Most of a fanless 165 W heat sink's cooling surface is in this piece, which stands on a flat metal base. Take x along the air, y across it and z up from the base; the origin is the middle of the piece's footprint.

- Air arrives along x at 35 °C and 3 m/s, from fans that cannot be changed.
- Room: 108 mm in x, 44.3 mm in y between neighbouring cooling blocks, which butt against this piece, 40 mm in z.
- Heat enters through the foot, which is soldered to the base.
- Heat also enters from two round pipes of 6 mm, along y at x = ±33 and z = 28.5. They are pushed in from the rear, each leading a bend of 12 mm radius that starts 3.65 mm inside the stack's rear face, and soldered with paste fed by a needle.
- The technician grips this piece to lift the whole 0.4 kg sink.
- It must hold together during plating and threading, before any solder.
- 100,000 a year.

Air at 3 m/s needs plenty of thin surface that leaves the face open. Twenty-three fins of 0.3 mm aluminium 1050 at a 2 mm pitch leave 1.7 mm channels, and the stack is 44.3 mm deep. A progressive die pierces, folds and zips them; nickel plating then makes them solderable.

Flanges folded at the foot give the solder its area and set the pitch. Those along the top close the channels into ducts. Four rows of dovetailed tongues at the top and four at the foot hook each fin to the next, so the stack survives handling before soldering.

The fins are 34.5 mm high, which leaves metal above the pipes. Except in the last fin, each pipe hole has a collar reaching to the next fin, for solder area. The hole is 6.2 wide but 7.0 high: 0.1 mm of gap over the pipe and 0.9 mm under it, room for the paste needle and the start of the bend.

CAD program (CadQuery, mm):

```python
"""Centre fins, drawn with x along the air, y up from the base and z from the rear fin to the front one.

The origin is the middle of the rear fin's foot, on its outer face.
"""

import math

import cadquery as cq

BASE_L = 108
BASE_T = 4.5
PIPE_D = 6
PIPE_X = 33
PIPE_Z = 33
SOLDER = 0.1  # gap beside a pipe, and over it
STRIP, PITCH, FIN_R, FOLD_R = 0.3, 2, 2.5, 0.2
TALL_H = 34.5
CENTRE_FINS = 23
BLOCK_X = 24.5
FOOT_END = 0.5  # the foot flange stops short of a fin's end
LOCK_X, LOCK_W, LOCK_SLIT = 8.5, 3.4, 0.3
TONGUE_L, TONGUE_NECK, TONGUE_HEAD, LOCK_PLAY = 1.5, 1.2, 2, 0.05
HOOK_L, CHEEK_L = 0.3, 0.9  # where a tongue's head is widest, from and to
TALL_LOCK = (0.6, 0.2)
COLLAR_D = PIPE_D + 2 * SOLDER  # the front fin's hole is no wider than the others
COLLAR_DROP = 0.8  # a collar is this much longer downward: room for the pipe's bend, and for the needle that fills it with paste
SIDES = (-1, 1)

BLOCK_ROWS = (-LOCK_X, LOCK_X)
LONG_ROWS = [side * BLOCK_X + x for side in SIDES for x in BLOCK_ROWS]
COLLARS = [(side * PIPE_X, PIPE_Z - BASE_T - COLLAR_DROP / 2) for side in SIDES]


def tongue(tip):
    """It runs on from a flange, through the next fin, and hooks behind that fin's web on both sides."""
    right = [(TONGUE_NECK / 2, 0), (TONGUE_HEAD / 2, HOOK_L), (TONGUE_HEAD / 2, CHEEK_L), (tip / 2, TONGUE_L)]
    return right + [(-x, y) for x, y in reversed(right)]


def fin(length, height, rows, sunk, holes):
    """One fin, standing on y = 0, with its flanges and collars."""
    half = length / 2
    web = (
        cq.Workplane("XY")
        .box(length, height, STRIP, centered=(True, False, False))
        .edges("|Z and >Y")
        .fillet(FIN_R)
    )
    notches = cq.Workplane("XY").pushPoints([(x, height) for x in rows]).rect(LOCK_W, 2 * sunk).extrude(STRIP)
    foot = cq.Workplane("XY").box(length - 2 * FOOT_END, STRIP, PITCH, centered=(True, False, False))
    lock_flanges = (
        cq.Workplane("XY")
        .pushPoints([(x, height - sunk - STRIP / 2) for x in rows])
        .rect(LOCK_W - 2 * LOCK_SLIT, STRIP)
        .extrude(PITCH)
    )
    one = web.cut(notches).union(foot).union(lock_flanges)

    # top flanges between the locks, each with a rounded fold
    ends = [FIN_R - half] + [x + side * LOCK_W / 2 for x in sorted(rows) for side in SIDES] + [half - FIN_R]
    bend = FOLD_R * math.sqrt(0.5)
    for start, end in zip(ends[::2], ends[1::2]):
        flange = cq.Workplane("XY", origin=(start, height - STRIP, 0)).box(end - start, STRIP, PITCH, centered=False)
        fold = (
            cq.Workplane("YZ", origin=(start, 0, 0))
            .moveTo(height - FOLD_R, 0)
            .lineTo(height, 0)
            .lineTo(height, FOLD_R)
            .threePointArc((height - FOLD_R + bend, FOLD_R - bend), (height - FOLD_R, 0))
            .close()
            .extrude(end - start)
        )
        one = one.union(flange).cut(fold)

    # collars, with a rounded mouth
    outer, inner = [
        cq.Workplane("XY").pushPoints(holes).slot2D(COLLAR_DROP + d, d, 90).extrude(PITCH)
        for d in (COLLAR_D + 2 * STRIP, COLLAR_D)
    ]
    one = one.union(outer).cut(inner)
    mouths = one.faces("<Z").val().innerWires()
    return one.newObject([edge for mouth in mouths for edge in mouth.Edges()]).fillet(FOLD_R)


def fin_stack(length, height, rows, lock, count, holes):
    """Fins zipped along z: flanges and collars set the pitch, and the tongues at top and foot lie in the next fin's openings."""
    tip, sunk = lock
    hook = tongue(tip)
    locks = [(x, height - sunk) for x in rows] + [(x, STRIP) for x in rows]
    one = fin(length, height, rows, sunk, holes)
    for x, y in locks:
        one = one.union(cq.Workplane("XZ", origin=(x, y, PITCH)).polyline(hook).close().extrude(STRIP))
    first = one
    for x, y in locks:
        opening = (
            cq.Workplane("XZ", origin=(x, y, 0))
            .polyline(hook)
            .close()
            .offset2D(LOCK_PLAY, "intersection")
            .extrude(STRIP)
        )
        one = one.cut(opening)
    others = [one.val().moved(cq.Location((0, 0, i * PITCH))) for i in range(1, count)]
    stack = first.union(cq.Workplane("XY").newObject(others))

    # the last fin has no flanges
    beyond = (
        cq.Workplane("XY", origin=(0, 0, (count - 1) * PITCH + STRIP))
        .rect(2 * length, 3 * height)
        .extrude(2 * PITCH)
    )
    return stack.cut(beyond)


result = fin_stack(BASE_L, TALL_H, LONG_ROWS, TALL_LOCK, CENTRE_FINS, COLLARS)
```
